Needed: 40,000 small gears a year for the steering of a toy robot. Each is driven by a hub that lets it slip when the wheel is forced. Datum: the gear's underside and axis.

- Mates with a 24-tooth acetal gear, module 0.8, 20° pressure angle, 3.8 mm wide at the same height, 17.6 mm away. Ratio 24:20.
- Runs on an acetal sleeve of 6.2 mm.
- Three ridges under it, at 0°, 110° and 230°, drive it. They are 0.8 mm high with 45° flanks, 2 mm wide at the datum, and reach a radius of 6.25 mm. The flange they stand on lies at Z −0.1.
- A spring, 8 mm outside, presses on the top with 5 N.
- When forced at 0.075 N m, it climbs the ridges and must stay in mesh.
- The assembler must be able to set it in phase by eye. With the wheel trailing straight behind, the ridge at 0° points at the mating gear's axis, and a tooth of that gear, marked by a dimple on its top face, points back at it.
- Silicone grease, indoor use.

The ratio and centre distance give 20 teeth. I make the gear 3.8 mm wide, so that 3 mm stays in mesh when it has climbed the 0.8 mm ridges. At slip the teeth carry 0.075 / 0.008 = 9.4 N. Over 3 mm that is about 12 MPa at the root, which nylon bears. Nylon also runs well against the acetal of hub and mating gear.

The grooves underneath are 0.9 mm deep, 0.1 mm more than the ridges. The flanks therefore carry the drive, and the tips never bottom. They end at a radius of 6.5 mm, inside the 7 mm root.

The bore has 0.12 mm of clearance on the sleeve, and a chamfer below to lead it on. The teeth are thinned for 0.1 mm of backlash in the pair.

A dimple on the top face marks the phase. It lies at 0°, in line with a tooth space that takes the mating gear's marked tooth. Injection moulding forms teeth and grooves in one shot.

The model, in CadQuery:

```python
"""Servo gear. A spring presses it onto the ridges of the saver hub. A twist on the fork lifts it off them, and spares the servo; a sweep to the stops finds them again.
Ridges, bore and teeth, which all slide as it lifts, have silicone grease."""

import math
import cadquery as cq

gear_module = 0.8
servo_teeth = 20
gear_width = 3.8
gear_backlash = 0.1
saver_r, saver_sleeve_d, saver_climb, saver_teeth = 6.4, 6.2, 0.8, (0, 110, 230)  # uneven, so that the gear drops in at one place only


def polar(r, degrees):
    return r * math.cos(math.radians(degrees)), r * math.sin(math.radians(degrees))


def slope(degrees):
    return math.tan(math.radians(degrees))


def post(d, start, end, draft=0.7):
    """A boss or a core pin, d across at start, that widens toward end."""
    way = cq.Vector(end) - cq.Vector(start)
    return cq.Solid.makeCone(d / 2, d / 2 + way.Length * slope(draft), way.Length, cq.Vector(start), way)


def gear_outline(teeth, turn=0):
    """Involute teeth, 20 degrees, thinned for backlash; the first points along X when turn is 0."""
    pitch = gear_module * teeth / 2
    base, tip, root = pitch * math.cos(math.radians(20)), pitch + gear_module, pitch - 1.25 * gear_module
    involute = lambda r: math.tan(math.acos(base / r)) - math.acos(base / r)
    half = lambda r: math.degrees((math.pi * gear_module - gear_backlash) / (4 * pitch) + involute(pitch) - involute(max(r, base)))
    step = 360 / teeth
    outline = cq.Workplane("XY").moveTo(*polar(root, turn - half(root)))
    for a in (turn + k * step for k in range(teeth)):
        up, down = ([polar(r, a + s * half(r)) for r in (root, base, pitch, tip)] for s in (-1, 1))
        outline = (
            outline.lineTo(*up[1])
            .threePointArc(up[2], up[3])
            .lineTo(*down[3])
            .threePointArc(down[2], down[1])
            .lineTo(*down[0])
            .lineTo(*polar(root, a + step - half(root)))
        )
    return outline.close()


servo_marks = [(5.6, 0)]


def timing_marks(marks):
    return [post(1.1, (x, y, gear_width - 0.4), (x, y, gear_width + 1), 10) for x, y in marks]


def saver_ridges(reach, tip):
    """Three ridges with flanks at 45 degrees, which are 2 wide at Z = 0."""
    ridge = (
        cq.Workplane("YZ")
        .workplane(offset=saver_sleeve_d / 2 - 0.5)
        .polyline([(-1.2, -0.2), (1.2, -0.2), (1 - tip, tip), (tip - 1, tip)])
        .close()
        .extrude(reach - saver_sleeve_d / 2 + 0.5)
    )
    return [ridge.rotate((0, 0, 0), (0, 0, 1), angle) for angle in saver_teeth]


gear = (
    gear_outline(servo_teeth, 180 / servo_teeth)
    .moveTo(0, 0)
    .circle(saver_sleeve_d / 2 + 0.06)
    .extrude(gear_width)
)
for tool in [*saver_ridges(saver_r + 0.1, saver_climb + 0.1), post(saver_sleeve_d, (0, 0, 0.4), (0, 0, -0.1), 45), *timing_marks(servo_marks)]:
    gear = gear.cut(tool)

result = gear
```
